- Holds a fuel tank down on its bearer; two straps share one tank.
- The tank is 380 mm wide and 255 mm high, with corners of 55 mm radius, in 2 mm painted sheet.
- Datum: the middle of the bearer's top face, on which the tank stands. M8 threads in the bearer lie 212 mm to each side. The bearer is 50 mm wide and ends 228 mm from the datum.
- Full, the tank weighs about 60 kg. It must not lift or creep on rough ground.
- Tank height varies by a millimetre or so from welding, and the strap must still grip.
- It must not cut into the tank's paint, or a hand.
- Diesel, mud, sun and frost; 80 a year.

A strap that fits exactly would hang loose on a low tank. This one is formed so that its feet stop 2 mm above the bearer, and the bolts draw it tight over whatever height the tank has.

I cut it from 2 mm S235 sheet, 30 mm wide, which is limp enough to follow the tank. The shoulders are rolled to an inside radius of 55 mm, the tank's own, so the strap lies along the whole corner and doesn't press on a line. The feet are folded out with a 2 mm inside radius and reach 226 mm from the middle, inside the bearer's end. Each has a 9 mm hole at 212 mm for its M8 bolt.

The long edges get a 0.5 mm chamfer before painting. It protects the tank's paint and the hands that fit the strap.

CAD program (OpenSCAD, mm):

```openscad
// Tank strap.

$fn = 192;

SIDES = [-1, 1];
CLEAR_8 = 9;       // clearance hole for M8
EDGE_BREAK = 0.5;  // chamfers on cut edges that a hand meets
FUEL_W = 380;
FUEL_H = 255;
FUEL_R = 55;
STRAP_W = 30;
STRAP_T = 2;
STRAP_FOOT = 34;
STRAP_DRAW = 2;    // what is left under the feet for the bolts to take up
FOOT_R = 2;        // inside radius of the bends at the feet

STRAP_BOLT = FUEL_W / 2 + STRAP_T + 20;

// Cross-section of the strap: thickness along x, width along y.
module section(t) {
    c = EDGE_BREAK;
    w = STRAP_W / 2;
    polygon([
        [c, -w], [t - c, -w], [t, c - w], [t, w - c],
        [t - c, w], [c, w], [0, w - c], [0, c - w]
    ]);
}

// Straight length along y, its thickness from x = 0 to t.
module run(length, t) {
    rotate([-90, 0, 0])
        linear_extrude(height = length)
            section(t);
}

// Quarter bend from +x to +y, r is the inside radius.
module bend(r, t) {
    rotate_extrude(angle = 90)
        translate([r, 0])
            section(t);
}

// Foot along y, with its end edges chamfered.
module foot_run(length, t) {
    c = EDGE_BREAK;
    hull() {
        run(length - c, t);
        translate([c, 0, -STRAP_W / 2])
            cube([t - 2 * c, length, STRAP_W]);
    }
}

// One leg with its foot and both bends, drawn in the XY plane.
module leg(half, high, foot, t, r, draw) {
    bend_x = half + t + FOOT_R;
    bend_y = draw + t + FOOT_R;

    translate([half - r, high - r])
        bend(r, t);
    translate([half, bend_y])
        run(high - r - bend_y, t);
    translate([bend_x, bend_y])
        rotate(180)
            bend(FOOT_R, t);
    translate([bend_x, draw + t])
        rotate(-90)
            foot_run(foot - bend_x, t);
}

// Lies over something 2 x half wide and high tall.
module hat_strap(half, high, foot, bolt, t, r, draw = 0) {
    difference() {
        rotate([90, 0, 0])
            union() {
                translate([r - half, high + t])
                    rotate(-90)
                        run(2 * (half - r), t);
                leg(half, high, foot, t, r, draw);
                mirror([1, 0, 0])
                    leg(half, high, foot, t, r, draw);
            }
        for (s = SIDES)
            translate([s * bolt, 0, 0])
                cylinder(d = CLEAR_8, h = 10);
    }
}

hat_strap(FUEL_W / 2, FUEL_H, FUEL_W / 2 + STRAP_T + STRAP_FOOT,
          STRAP_BOLT, STRAP_T, FUEL_R, STRAP_DRAW);
```
